Two windings of a 115/230 V motor pass each other beyond the stator core, and this piece keeps them apart at up to 130 °C. Measured from the core's face and the motor's axis, the inner winding reaches 33.2 mm radius and 23 mm height; the outer begins at 33.5 mm radius, spans 150° and stands from 3 to 17 mm. At both sides the outer winding bends inward across the gap, in knees 3 to 8 mm high that leave 124° free between them; 16,000 pieces are needed a year.

Only 0.3 mm separates the windings, so the barrier is 0.25 mm polyester film, which is thin, tough and stands the heat.

One flat piece does two jobs. Its lower part begins 3 mm above the core and spans 122°, so it drops between the knees with 1° to spare at each side. From 8.3 mm up it widens to 160° and passes over the knees. That covers the outer winding's 150° with 5° of overlap at each end.

The top edge is at 19 mm, 2 mm above the outer winding, so that a stray turn cannot touch across the edge.

The outline is cut on a steel-rule die and the film is curved to 33.2 mm radius. It needs no holes or tabs, as the windings on both sides hold it.

The model, in build123d:

```python
"""Phase strip. Film that stands between a main and an auxiliary bundle; the core's face is z = 0."""

from build123d import *

LINER_T = 0.25
PHASE_R = 33.2
COIL_LOW = 3
AUX_KNEE = 8
AUX_HEAD = 17
PHASE_GAP, KNEE_ARC, AUX_ARC, PHASE_LAP = 0.3, 56, 150, 5  # room for the film; degrees of knee, bundle and the film's overlap
PHASE_STRIP = [(COIL_LOW, 178 - KNEE_ARC), (AUX_KNEE + PHASE_GAP, AUX_ARC + 2 * PHASE_LAP)]  # between the knees and over them, as foot and arc


def turned(*points, arc=360):
    """A solid of revolution about z through (r, z) or (r, z, corner radius)."""
    with BuildPart() as solid:
        with BuildSketch(Plane.XZ) as section:
            Polygon(*[p[:2] for p in points], align=None)
            for r, z, radius in (p for p in points if len(p) == 3):
                fillet(section.vertices().sort_by_distance((r, z))[0], radius)
        revolve(axis=Axis.Z, revolution_arc=arc)
    return solid.part


with BuildPart() as strip:
    for low, arc in PHASE_STRIP:
        add(Rot(Z=-arc / 2) * turned((PHASE_R, low), (PHASE_R + LINER_T, low), (PHASE_R + LINER_T, AUX_HEAD + 2), (PHASE_R, AUX_HEAD + 2), arc=arc))

result = strip.part
```
